To make a toy duck waddle, something on the outside of each wheel has to lift it by 2 to 4 mm once a turn. I want that to be a block of our building kit, so it can be reused in other figures.

The wheel's radius is 20.5 mm. Its outer face has 4.2 mm sockets on a 7 mm grid centred on the axle, all round it. The 4 mm axle end sticks out 5.8 mm from that face. A wing overhead limits you to 24 mm from the axis, and to 20 mm anywhere more than 11 mm out from the wheel.

Kit blocks are 6 mm thick, with 4.2 mm holes at 7 mm pitch, the last one 5 mm from the edge, and pegs 2.9 mm long. The load is the duck's whole weight, 3 N, on a hard floor. It's fitted by hand. Make 100,000 a year, in two-half moulds.

A single row of five holes gives a block 38 × 10 × 6 mm. Plugged in one row off the axle, its upper face is 4 mm from the axis and clears the 2 mm radius of the axle end.

A bare corner reaches only 21.4 mm from the axis, a lift of under 1 mm. I put a peg on one end. Its tip reaches 23.6 mm, which lifts the wheel by about 3 mm and stays inside the 24 mm limit. That peg wears on the floor, and its life needs a test.

Two pegs on one long edge, at ±7 mm, enter the wheel. Three on the other edge serve the kit. The load acts 5 mm out from the wheel, mostly along the block. Even if all of it acted across the thickness, it would pull with only 3 × 5 / 3 = 5 N, shared by two pegs.

ABS, parted through the pegs, needs no side cores.

The part in FreeCAD (millimetres):

```python
"""Foot. The origin is the block's middle: the wheel's axis runs along y at z = 7, and its outer face lies at y = 5."""

import FreeCAD as App
import Part
from FreeCAD import Vector
from math import asin, cos, radians, tan

PITCH = 7
HOLE = 4.2
MARGIN = 5  # last hole to the edge
THICK = 6
RIM = 1.5
WEB = 1.4
RING = 7.2
CORNER = 0.4
PEG_PLAY = 0.1  # a peg's core clears its hole
PEG = HOLE - PEG_PLAY
PEG_FLATS = 3.4
PEG_GRIP = 0.02  # interference over a peg's four lands, to which each mould is tuned: about 10 N in and out
LAND = (0.4, 1.2, 0.6)  # wide, long, its ramp
PEG_LENGTH = 2.9
PEG_POCKET = (1.2, 1.7)  # cored from both faces
PEG_WEB = 1
PEG_RAMP = 0.8
LEAD_IN = 0.3
DRAFT = 1
FOOT_HOLES = (5, 1)


def span(holes):
    """The length of a block with so many holes in a row."""
    return (holes - 1) * PITCH + 2 * MARGIN


def row(holes):
    """The places of a row's holes, from its middle."""
    return [(k - (holes - 1) / 2) * PITCH for k in range(holes)]


def lean(height, angle=DRAFT):
    return height * tan(radians(angle))


def centred_box(length, width, height, centre=Vector(0, 0, 0)):
    return Part.makeBox(length, width, height, centre - Vector(length / 2, width / 2, height / 2))


def rectangle(x, y, z):
    """A wire at height z, with its corners at +-x and +-y."""
    return Part.makePolygon([Vector(-x, -y, z), Vector(x, -y, z), Vector(x, y, z), Vector(-x, y, z), Vector(-x, -y, z)])


def peg_core(length):
    """A shank along +z that clears the hole, with a ramp at its tip."""
    r = PEG / 2
    shank = Part.makeCylinder(r, length - PEG_RAMP)
    tip = Part.makeCone(r, r - LEAD_IN, PEG_RAMP, Vector(0, 0, length - PEG_RAMP))
    return shank.fuse(tip)


def peg_lands(length):
    """Four narrow lands along +z, which alone touch the hole; they end in a ramp."""
    crest, (wide, _, ramp) = (HOLE + PEG_GRIP) / 2, LAND
    across = 2 * crest * cos(asin(PEG_FLATS / 2 / crest) - wide / crest)
    lands = Part.makeCylinder(crest, length).fuse(Part.makeCone(crest, crest - PEG_PLAY, ramp, Vector(0, 0, length)))
    return lands.common(centred_box(PEG_FLATS, across, length + ramp, Vector(0, 0, (length + ramp) / 2)))


def edge_peg():
    """A peg along +x from an edge at the origin, with a flat and a pocket in each face."""
    peg = peg_core(PEG_LENGTH + CORNER).fuse(peg_lands(LAND[1] + CORNER))
    peg = peg.rotated(Vector(0, 0, 0), Vector(0, 1, 0), 90).translated(Vector(-CORNER, 0, 0))
    peg = peg.common(centred_box(4 * PEG_LENGTH, 2 * PEG, PEG_FLATS))
    for way in (1, -1):
        middle = Vector(CORNER + PEG_POCKET[0] / 2, 0, way * (PEG_WEB + PEG) / 2)
        peg = peg.cut(centred_box(*PEG_POCKET, PEG, middle))
    return peg.removeSplitter()


def ring(across, height):
    """A boss through the middle plane, drafted to both faces."""
    r, h = across / 2, height / 2
    upper = Part.makeCone(r, r - lean(h), h)
    lower = Part.makeCone(r - lean(h), r, h, Vector(0, 0, -h))
    return upper.fuse(lower)


def block(x1, y1, holes, pegs):
    """A block, parted at z = 0: rim, middle web, ringed holes, and edge pegs given as (x, y, direction)."""
    h = THICK / 2
    inset = lean(h)
    piece = Part.makeLoft(
        [rectangle(x1 - inset, y1 - inset, -h), rectangle(x1, y1, 0), rectangle(x1 - inset, y1 - inset, h)],
        True,
        True,
    )
    for way in (1, -1):
        depth = (THICK - WEB) / 2
        piece = piece.cut(centred_box(2 * (x1 - RIM), 2 * (y1 - RIM), depth, Vector(0, 0, way * (h - depth / 2))))
    boss = ring(RING, THICK)
    piece = piece.multiFuse([boss.translated(Vector(x, y, 0)) for x, y in holes]).removeSplitter()
    for x, y in holes:
        piece = piece.cut(Part.makeCylinder(HOLE / 2, THICK, Vector(x, y, -h)))
    peg = edge_peg()
    placed = [peg.rotated(Vector(0, 0, 0), Vector(0, 0, 1), way).translated(Vector(x, y, 0)) for x, y, way in pegs]
    return piece.multiFuse(placed).removeSplitter()


def square_block(columns, rows):
    """Pegs stand at the odd holes of the -x and -y edges, and at the even holes of the other two."""
    xs, ys, x1, y1 = row(columns), row(rows), span(columns) / 2, span(rows) / 2
    pegs = [(x, -y1, -90) for x in xs[::2]] + [(x, y1, 90) for x in xs[1::2]]
    pegs += [(-x1, y, 180) for y in ys[::2]] + [(x1, y, 0) for y in ys[1::2]]
    return block(x1, y1, [(x, y) for x in xs for y in ys], pegs)


result = square_block(*FOOT_HOLES)
Part.show(result)
```
